The heart of a soft touch pad: it takes air from ten small tubes to ten ribs that press on the forearm.

- Ribs: 4 mm wide, across the arm, at 14 mm pitch from x = 22 to 148 mm. They reach from y = -12 to 15.4 and pivot at y = 13.8 on feet 10 x 3.2 mm, which need solid ground. Each foot has two 1.5 mm pegs, 6.6 mm apart, reaching 0.7 mm in.
- Push: 5 N at a rib's middle at 28 kPa. Proof pressure 56 kPa.
- A 0.5 mm sheet is bonded to each face. The back one has to find its place without a jig.
- Tubes: 1.8 mm with a 1 mm bore, five in the upper edge round x = 96 and five in the lower round x = 71. Each five may be pulled with 15 N.
- Snaps 10.4 mm across stand at x = 16, 58, 110 and 161, about 23 mm either side of the middle.
- It bends to a 34 mm radius. 20 a year.

Cells, airways and inlets all go into one silicone casting of 30 Shore A, from a two-part mould. At 20 a year that is one modest tool, and the two bonded sheets close the cells and channels that the mould leaves open.

Each cell is 11 x 27 mm. With about 200 mm² effective, 28 kPa gives 5.6 N. The cells sit 1.5 mm off the middle, which leaves land free of cells from y = 12 outward for the feet. Three channels cross it behind the foot at x = 92: 1.9 mm of silicone stays under them, and 1.0 mm over one peg hole. They take 3.6 of that foot's 10 mm, 1.1 mm deep. Even with all 5 N on its 32 mm², silicone of about 1 MPa modulus lets it sink only 5 / 32 x 1.1 x (10 / 6.4 - 1) = 0.1 mm deeper than the other feet, so it's still firm enough to pivot on. Lands between cells are 3 mm.

Thickness is 3 mm: cells 0.9 mm deep from the skin side and channels 1.1 mm deep from the back leave 1.0 mm where they cross. A channel's 1.3 mm² is more than a tube's 0.79 mm² bore.

Short pins form the inlets, 1.84 mm across, and the soft casting is bowed off them. Each tube is bonded over 3.5 mm: 15 / (5 x π x 1.8 x 3.5) = 0.15 MPa. Ten pips on the back locate the sheet there. The edge is scalloped to 5.6 mm radius round the snaps.

CAD program (build123d, mm):

```python
"""Chamber body. The pad's one cast layer: ten shallow cells on the skin side, their channels and the pips on the back, five inlets in each edge.

It lies as worn, on a forearm sleeve: x runs from the sleeve's wrist edge to the elbow, z stands out of the back of the arm, and the origin
lies on the sleeve's outer face, 0.5 below the body. A strand is one of the ten tubes, and a line is five of them."""

from functools import cache
from math import asin, cos, degrees, radians, sin
from build123d import *

SLEEVE_LENGTH = 185
ARM_ENDS = (-5, SLEEVE_LENGTH + 5)  # the arm's form runs on past both edges
BACK_R, BACK_ANGLE = 34, 30  # the arc that the pad lies on
PAD_MIDDLE, PAD_LENGTH, PAD_WIDTH, PAD_CORNER = 85, 146, 41, 4
FILM, BODY_THICK = 0.5, 3  # membrane and carrier; the chamber body between them
BODY_MIDDLE, BODY_TOP = FILM + BODY_THICK / 2, FILM + BODY_THICK
CARRIER_TOP = BODY_TOP + FILM
CELLS, CELL_PITCH = 10, 14
CELL_WIDTH, CELL_SPAN, CELL_CORNER, CELL_DEEP, CELL_Y = 11, 27, 4, 0.9, -1.5  # off the middle, to leave a land for the rib's foot
CHANNEL, CHANNEL_DEEP = 1.2, 1.1  # in the body's back, with lands of 1 or more between them
LANES = (-4, 0, 4, 8, -8, 8, -4, 0, 4, 8)  # where each cell's channel runs along the pad
VIA, VIA_SHIFT = 1.4, 3.5  # from each channel down to its inlet and to its cell, there clear of the rib, which the skin may push back
PIP_D = 4
PIP_HIGH = 1.1
PIP_FIRST, PIP_PITCH, PIP_PAIR, PIP_Y = 19, 30, 10, (-10, -9, -13.5, -12, -9)  # five pairs of pips key the carrier to the body
SCALLOP_R = 5.6  # the pad's cut-out at each snap
CELL_X = [PAD_MIDDLE + (k - (CELLS - 1) / 2) * CELL_PITCH for k in range(CELLS)]
FOOT_Y = 13.8
PEG_D = 1.5
PEG_HIGH = 1.2
PEG_PITCH = 6.6
PEG_PLAY = 0.2
SNAP_X = (16, 58, 110, 161)
SNAP_RUN = 6  # from the end of the arc, along the band
STRAND_D = 1.8
BOND = 0.04  # silicone adhesive round a strand, on the diameter
INLET_X, INLET_HEADING = {1: 96, -1: 71}, {1: 90, -1: -70}  # the middle of each row of five, and its angle from the arm
INLET_PITCH, INLET_DEEP, INLET_GRIP = 2.4, 4.5, 3.5  # the strand stops short of the well that leads up to its channel
INLET_RUN = (PAD_WIDTH / 2 - (BACK_R + BODY_MIDDLE) * sin(radians(BACK_ANGLE))) / cos(radians(BACK_ANGLE))
SIDES = (1, -1)
ON_FLOOR = (Align.CENTER, Align.CENTER, Align.MIN)


def on_band(x, side, run, lift=0):
    """A place on a snap band, run beyond the arc's end and lift above the sleeve; its z is the band's normal."""
    return Pos(x, 0, -BACK_R) * Rot(-side * BACK_ANGLE, 0, 0) * Pos(0, side * run, BACK_R + lift)


SNAPS = [on_band(x, side, SNAP_RUN) for side in SIDES for x in SNAP_X]


def on_back(x, y, lift):
    """A place on the arc between the bands, lift above the sleeve; its z is the arc's normal."""
    return Pos(x, 0, -BACK_R) * Rot(-degrees(asin(y / (BACK_R + lift))), 0, 0) * Pos(0, 0, BACK_R + lift)


def in_section(side, run, lift):
    """A place on a snap band, in a section across the arm."""
    return tuple(on_band(0, side, run, lift).position)[1:]


def back_arc(lift):
    """The circular arc from one band to the other, drawn by its tangents."""
    lean = cos(radians(BACK_ANGLE))
    return Edge.make_bezier(in_section(1, 0, lift), (0, (BACK_R + lift) / lean - BACK_R), in_section(-1, 0, lift), weights=[1, lean, 1])


@cache
def layer(low, high, run=20, ends=ARM_ENDS):
    """A layer over the back of the arm, from low to high above the sleeve, that reaches run along both bands."""
    with BuildPart() as sheet:
        with BuildSketch(Plane.YZ.offset(ends[0])):
            with BuildLine():
                add([back_arc(low), back_arc(high)])
                for side in SIDES:
                    Polyline(in_section(side, 0, low), in_section(side, run, low), in_section(side, run, high), in_section(side, 0, high))
            make_face()
        extrude(amount=ends[1] - ends[0])
    return sheet.part


def through(plan):
    """A plan drawn right through the back of the sleeve."""
    with BuildPart() as prism:
        extrude(plan, amount=22, both=True)
    return prism.part


def pad_plan(grow=0, length=PAD_LENGTH):
    with BuildSketch() as plan:
        with Locations((PAD_MIDDLE, 0)):
            RectangleRounded(length + 2 * grow, PAD_WIDTH + 2 * grow, PAD_CORNER + grow)
        with Locations([tuple((snap * Pos(0, 0, BODY_TOP / 2)).position)[:2] for snap in SNAPS]):
            Circle(SCALLOP_R - grow, mode=Mode.SUBTRACT)
    return plan.sketch


def inlets(side):
    """The mouths of five inlets in the pad's edge, from the wrist on; the z of each points out of it."""
    step = INLET_PITCH / abs(sin(radians(INLET_HEADING[side])))
    return [on_band(INLET_X[side] + k * step, side, INLET_RUN, BODY_MIDDLE) * Rot(0, 0, INLET_HEADING[side]) * Rot(0, 90, 0) for k in range(-2, 3)]


def inlet_bores():
    """All ten inlets, drawn on beyond the pad's edges."""
    with BuildPart() as bores:
        with Locations([inlet for side in SIDES for inlet in inlets(side)]):
            Cylinder((STRAND_D + BOND) / 2, 2 * INLET_DEEP)
    return bores.part


FEEDS = [(side, k) for side in (-1, 1) for k in range(5)]  # each cell's line and strand
WELLS = [(inlets(side)[k] * Pos(0, 0, -(INLET_GRIP + INLET_DEEP) / 2)).position for side, k in FEEDS]
VIAS = [Vector(x + VIA_SHIFT * (1 if x < PAD_MIDDLE else -1), lane) for x, lane in zip(CELL_X, LANES)]


def channel_plan():
    """Each channel runs in from its well to its lane, and along that to the via of its cell."""
    with BuildSketch() as plan:
        for well, via in zip(WELLS, VIAS):
            points = [Vector(well.X, well.Y), Vector(well.X, via.Y), via]
            for a, b in zip(points, points[1:]):
                SlotCenterPoint((a + b) / 2, b, CHANNEL)
    return plan.sketch


PIPS = [on_back(PIP_FIRST + k * PIP_PITCH + step, y, BODY_TOP) for k, y in enumerate(PIP_Y) for step in (0, PIP_PAIR)]
FOOT = on_back(0, FOOT_Y, 0)
PEGS = [FOOT * Pos(edge * PEG_PITCH / 2, 0, 0) for edge in SIDES]
PEG_HOLES = [Pos(x, 0, 0) * peg * Rot(0, 0, 90) for x in CELL_X for peg in PEGS]


def pip_domes(grow=0):
    """The ten spheres whose tops are the pips' domes."""
    radius = (PIP_D ** 2 / 4 + (PIP_HIGH - FILM) ** 2) / (2 * (PIP_HIGH - FILM))
    with BuildPart() as balls:
        with Locations([pip * Pos(0, 0, PIP_HIGH - radius) for pip in PIPS]):
            Sphere(radius + grow, rotation=(0, 90, 0))
    return balls.part


with BuildSketch() as cells:
    with Locations([(x, CELL_Y) for x in CELL_X]):
        RectangleRounded(CELL_WIDTH, CELL_SPAN, CELL_CORNER)
with BuildPart() as pips:
    with Locations([pip * Pos(0, 0, -FILM / 2) for pip in PIPS]):
        Cylinder(PIP_D / 2, 2 * PIP_HIGH, align=ON_FLOOR)
    add(pip_domes(), mode=Mode.INTERSECT)
with BuildPart() as body:
    add(through(pad_plan()))
    add(layer(FILM, BODY_TOP), mode=Mode.INTERSECT)
    add(through(cells.sketch) & layer(0, FILM + CELL_DEEP), mode=Mode.SUBTRACT)
    add(through(channel_plan()) & layer(BODY_TOP - CHANNEL_DEEP, CARRIER_TOP), mode=Mode.SUBTRACT)
    with Locations(VIAS):
        Cylinder(VIA / 2, 20, rotation=(0, 0, 45), mode=Mode.SUBTRACT)
    with Locations(WELLS):
        Cylinder(VIA / 2, 2 * BODY_THICK, align=ON_FLOOR, mode=Mode.SUBTRACT)
    add(inlet_bores(), mode=Mode.SUBTRACT)
    with Locations(PEG_HOLES):
        Cylinder((PEG_D + PEG_PLAY) / 2, PEG_HIGH + PEG_PLAY, align=ON_FLOOR, mode=Mode.SUBTRACT)
    add(pips.part)

result = body.part
```
